A plug's contact insert turns home inside the housing's collar. This part rides on the insert and must stop it turning back until a screwdriver presses the part in. Depths in mm, rearward from the floor of the insert's slot; angles anticlockwise from the top, seen from the rear.
- Slot for fixing it: radii 23.9 to 26.5 at its floor, widening evenly to 23.7 and 26.7 at its mouth, 9.5 deep, free beyond 108.7°.
- Spigot round the slot: outer radius 28.2; notched from 60.5° to 112.5° behind depth 1.5; a hole at 136–144°, depths 5.6–8.3, can hold the part in.
- Collar: bore radius 28.4, which presses the part inward during the turn; opening at depths 4–8.5, its stop edge 11.5 above the axis.
- Reverse twist of 4 N m: about 150 N along the part, at up to 60 °C.
- Release force under 20 N.
- Yearly need: 500,000.

It has to be soft when pressed and stiff when pushed end on. A straight strut does both: 2.2 × 6.5 mm and 20.3 mm long, moulded in acetal, which springs back well and hardly changes with moisture.

End on, it buckles at π²EI/L² = 390 N with 2,800 MPa, and at about 235 N with 1,700 MPa at 60 °C, against 150 N. Pressed in 1.9 mm at the tip, it takes 3EIδ/L³ = 11 N, at about 1.5 % strain.

The catch is narrowed to 4 mm to enter the 4.5 mm opening. It overlaps the stop edge by about 1.6 mm: 150 / 6.4 mm² = 23 MPa. A tongue beyond it stays under the collar and limits how far it springs out. At the other end a heel butts on the notch's end, so the spigot takes the thrust.

The foot is a light press fit in the slot. A 0.9 mm spring tail carries a barb that snaps into the hole.

The model, in OpenSCAD:

```openscad
// Latch.

$fn = 180;

PLAY = 0.2;
WALL = 2.5;
SHROUD_L = 37;
JOINT_AT = 38.5;
FLOOR_AT = SHROUD_L + WALL;
SPIGOT_R = 28.2;
SPIGOT_IN_R = 26.5;
STEP_R = 23.7;
RIM_TAPER = 0.2;  // draft of each of the slot's walls, from floor to mouth
PRESS = 0.1;
LUG_R = 29.8;
LUG_END = 9;
LATCH_AT = JOINT_AT + LUG_END + PLAY;
LATCH_W = 4;
STRUT_W = 6.5;
LATCH_T = 2.2;
TONGUE = -64;
CATCH = -68;
ROOT = -109;
HEEL = -112.5;
FOOT_END = -122;
TAIL_END = -141;
TAIL_T = 0.9;
BARB_ARC = 4;
BARB_H = 0.7;
BARB_L = 2.5;
EPS = 0.01;

// [y, z] of a point round the axis.
function polar(r, angle) = [-r * sin(angle), r * cos(angle)];

// Arc of radius r that rounds the corner p between its neighbours a and b.
function rounded(a, p, b, r, steps = 16) =
    let (
        u = (a - p) / norm(a - p),
        v = (b - p) / norm(b - p),
        half = acos(u * v) / 2,
        w = (u + v) / norm(u + v),
        n = (v - u) / norm(v - u),
        centre = p + w * r / sin(half)
    )
    [for (i = [0:steps])
        let (t = (90 - half) * (2 * i / steps - 1))
        centre + r * (n * sin(t) - w * cos(t))];

// Turns a profile of [x, radius] points about the x axis, between two angles.
module revolve(points, start, end) {
    rotate([90, 0, 90])
        rotate([0, 0, start + 90])
            rotate_extrude(angle = end - start)
                polygon([for (p = points) [p[1], p[0]]]);
}

// Part of a ring about the axis, between two depths and two angles.
module sector(front, back, inner, outer, start, end) {
    revolve([[-front, inner], [-front, outer], [-back, outer], [-back, inner]], start, end);
}

// A pawl: a straight spring strut that butts on its window's edge, and with its heel on the spigot.
// x runs forward from the rear face, which lies 8.2 behind the slot's floor; z is up. The brief's angles are negative here.
module latch() {
    outer = SPIGOT_R - PLAY / 2;
    wall = SPIGOT_IN_R + RIM_TAPER;
    deep = LATCH_AT - FLOOR_AT;
    root = polar(outer, ROOT);
    tip = polar(LUG_R, CATCH);
    tongue = polar(SPIGOT_R, TONGUE);
    under = tip + [-LATCH_T - 0.3, -5];
    inner_root = polar(STEP_R + 0.5, ROOT);

    difference() {
        rotate([90, 0, 90])
            linear_extrude(STRUT_W)
                polygon(concat(
                    [polar(outer, ROOT - 2), root, tip, tip - [1.7, 0]],  // back and catch
                    [tongue, tongue - [0.9, 0], under],  // tongue, under the window's edge
                    rounded(under, root + [-LATCH_T, 0.6], inner_root, 0.8),
                    [inner_root, polar(STEP_R + 0.5, ROOT - 2)]
                ));
        // only the catch is as narrow as the window
        sector(-STRUT_W - EPS, -LATCH_W, outer, LUG_R + 1, -90, 0);
    }
    sector(-STRUT_W, 0, STEP_R + 1, outer, HEEL, ROOT);
    revolve([
        [0, STEP_R + 0.05], [0, wall + 0.05],
        [deep, SPIGOT_IN_R + PRESS], [deep, STEP_R + RIM_TAPER]
    ], FOOT_END, ROOT);

    // A spring tail, whose barb keeps the foot in its slot
    sector(-LATCH_W, 0, SPIGOT_IN_R - TAIL_T, SPIGOT_IN_R, TAIL_END, FOOT_END + 0.1);
    revolve([
        [0, SPIGOT_IN_R - TAIL_T / 2], [0, SPIGOT_IN_R + BARB_H], [0.5, SPIGOT_IN_R + BARB_H],
        [BARB_L, SPIGOT_IN_R], [BARB_L, SPIGOT_IN_R - TAIL_T / 2]
    ], TAIL_END, TAIL_END + BARB_ARC);
}

latch();
```
